- Holds a robot's ball nut, lift motor and an idler shaft over the forearm. 3,000 a year.
- Datum: tool shaft's axis; z = 0 on the posts' tops; x toward the elbow.
- Posts, M4: (18, ±39.5), (68, ±48.5). Hollow 6 mm dowels stand 4 mm proud at (18, −39.5) and (68, 48.5); their distance varies by ±0.3.
- Ball nut bearing: 64 mm flange, seated at z = 4.2, six M4 screws on a 56 mm circle. The 32 mm nut passes below.
- Idler housing: 22 mm body at (69.8, −12.9), flange on top, two M4 screws 16.5 to either side in y; shifts 3 mm along x.
- Motor plate underneath, face at z = 1: M4 screws at (64.4, 14.2), (64.4, 33.2), (109.4, 1.4); shifts 3 mm along x.
- Keep out of 20 mm columns at (35, ±46).
- Keep clear of two upright motors, 40 mm square: the lift motor at (101.4, 27.2), rising from z = 1, and a second at (113, −25.3), rising from z = −20. Each shifts 3 mm along x.
- Loads: 390 N along the shaft, either way; about 300 N of belt pull on the idler.

One flat plate ties all three to the same two dowels. I cut it by laser from 8 mm steel. The thickness comes from the dowels: seats 4.5 deep from below leave 3.5 mm, so that every post screw's head bears on a full ring.

One dowel seat is round. The other is a slot that points at it, with 0.6 mm between its centres, which takes up the ±0.3 without letting the plate turn.

The bearing's flange sits in a 64 mm recess. Only 4.2 mm remains under it for the M4 threads, about one diameter, which is enough in steel but short in aluminium. The underside is milled first: a land 1 mm deep gives the motor plate a true face, and the finished dowel seats then locate the deck for boring the recess.

Slots let the motor and the idler move to tighten their belts. The waist, 33 mm either side of the axis, passes the columns.

The part in CadQuery (millimetres):

```python
"""Nut deck."""

import math
import cadquery as cq

FORE_L = 175
STROKE = 150
FORE_Z = 220
QUILL_TIP_Z = 144.5
CLEAR = {3: 3.4, 4: 4.5, 6: 6.6, 8: 9}
LEAD_IN = 0.4  # chamfer on bores and spigots


def polar(r, angle, about=(0, 0)):
    return about[0] + r * math.cos(math.radians(angle)), about[1] + r * math.sin(math.radians(angle))


def bolt_circle(d, count, start=0, about=(0, 0)):
    return [polar(d / 2, start + 360 * k / count, about) for k in range(count)]


def both(*points):
    """Each point and its mirror image across the centre line."""
    return [(x, side * y) for x, y in points for side in (1, -1)]


def shifted(points, by):
    return [(x + by[0], y + by[1]) for x, y in points]


QUILL_AT = (-FORE_L, 0)
QUILL_L = 330
COLLAR_H = 10
OVER_DOWN = 9.3
RAISED_TIP = QUILL_TIP_Z - FORE_Z
SCREW_NUT_TOP = RAISED_TIP + QUILL_L - COLLAR_H - STROKE - OVER_DOWN
SCREW_NUT_L = 40
SCREW_FACE = SCREW_NUT_TOP - SCREW_NUT_L
RING_FLANGE_D = 64
SCREW_SEAT = SCREW_FACE + 10
RING_BOLTS = bolt_circle(56, 6)
BELT_PITCH = 3


def pitch_r(teeth):
    return teeth * BELT_PITCH / (2 * math.pi)


def small_at(large, small, teeth, at, way):
    """The place of the small pulley, toward `way` from a large one at `at`, on a belt with so many teeth."""
    step, c = pitch_r(large) - pitch_r(small), teeth
    for _ in range(20):
        lean = math.asin(step / c)
        c = (BELT_PITCH * (teeth - (large + small) / 2) / 2 - step * lean) / math.cos(lean)
    return polar(c, way, at)


LIFT_AT = small_at(40, 32, 106, QUILL_AT, 15)
IDLER_AT = small_at(72, 22, 97, QUILL_AT, -10.5)
LIFT_FACE = 52
TENSION = 3
LIFT_SLOTS = [(-37, -13), (-37, 6), (8, -25.8)]  # in the deck, under which the lift drive hangs
DECK_Z, DECK_T, DECK_WAY_D = 51, 8, 42
DECK_LAND, DECK_LAND_AT = (80, 45, 8), (94, 17.5)  # milled under the deck for the lift motor's plate: length, width, corner radius
DECK_POSTS = both((-157, 39.5), (-107, 48.5))
DOWEL_POSTS = DECK_POSTS[1:3]
DECK_DOWEL = (4.3, 6, 8)
DOWEL_SUNK = DECK_DOWEL[2] / 2
DECK_DOWEL_SLOT = 0.6  # centres of the deck's rear seat, a slot that points at the round one and takes up the scatter of their distance
IDLER_BODY_D = 22
IDLER_SLOTS = both((0, 16.5))

LIFT_SCREWS = shifted(LIFT_SLOTS, LIFT_AT)
DECK_IDLER = (IDLER_AT[0] + FORE_L, IDLER_AT[1])
DECK_SEAT, DECK_STEP = SCREW_SEAT - DECK_Z, LIFT_FACE - DECK_Z
DECK_DOWELS, DECK_SLOTS = shifted(DOWEL_POSTS, (FORE_L, 0)), shifted(LIFT_SCREWS, (FORE_L, 0))
DECK_DOWEL_SEAT = DOWEL_SUNK + 0.5  # from below only, so that each screw's head has a full seat
DECK_DOWEL_WAY = math.degrees(math.atan2(DECK_DOWELS[1][1] - DECK_DOWELS[0][1], DECK_DOWELS[1][0] - DECK_DOWELS[0][0]))


def slots(w, centres, points, height, angle=0):
    return cq.Workplane("XY").pushPoints(points).slot2D(centres + w, w, angle).extrude(height)


def holes(d, points, height):
    return cq.Workplane("XY").pushPoints(points).circle(d / 2).extrude(height)


def nut_deck_blank():
    """About the tool shaft's axis; the waist clears the two columns, and a finger of the plate reaches between the two motors."""
    side = [(-35, 15), (-20, 32), (12, 43.2), (23, 45.2), (26, 33), (48, 33), (65, 52.6), (73, 54)]
    finger = [(73, 12), (78, 6.3), (117, 6.3), (117, -3.5), (89, -3.5), (89, -30)]
    return (
        cq.Workplane("XY")
        .polyline(side + finger + [(x, -y) for x, y in side[::-1]])
        .close()
        .extrude(DECK_T)
        .edges("|Z")
        .fillet(3)
    )


# screw ring's seat, with its lead-in
deck = (
    nut_deck_blank()
    .cut(holes(DECK_WAY_D, [(0, 0)], DECK_T))
    .cut(holes(RING_FLANGE_D, [(0, 0)], DECK_T).translate((0, 0, DECK_SEAT)))
    .edges(">Z")
    .edges(cq.selectors.RadiusNthSelector(-1))
    .chamfer(LEAD_IN)
)

# idler, and the lift motor's land and slots
land = (
    cq.Workplane("XY", origin=(*DECK_LAND_AT, 0))
    .rect(*DECK_LAND[:2])
    .extrude(DECK_STEP)
    .edges("|Z")
    .fillet(DECK_LAND[2])
)
deck = (
    deck.cut(slots(IDLER_BODY_D + 0.4, TENSION, [DECK_IDLER], DECK_T))
    .cut(land)
    .cut(slots(CLEAR[4], TENSION, DECK_SLOTS, DECK_T))
)

# dowel seats
deck = deck.cut(holes(DECK_DOWEL[1], DECK_DOWELS[:1], DECK_DOWEL_SEAT)).cut(
    slots(DECK_DOWEL[1], DECK_DOWEL_SLOT, DECK_DOWELS[1:], DECK_DOWEL_SEAT, DECK_DOWEL_WAY)
)
reach = DECK_DOWEL[1] / 2
for x, y in DECK_DOWELS:
    mouth = cq.selectors.BoxSelector((x - reach, y - reach, -0.1), (x + reach, y + reach, 0.1))
    deck = deck.edges(mouth).chamfer(LEAD_IN)

deck = (
    deck.cut(holes(CLEAR[4], shifted(DECK_POSTS, (FORE_L, 0)), DECK_T))  # post screws
    .cut(holes(4, RING_BOLTS, DECK_SEAT))  # screw ring screws
    .cut(holes(4, shifted(IDLER_SLOTS, DECK_IDLER), DECK_T))  # idler screws
)

result = deck
```
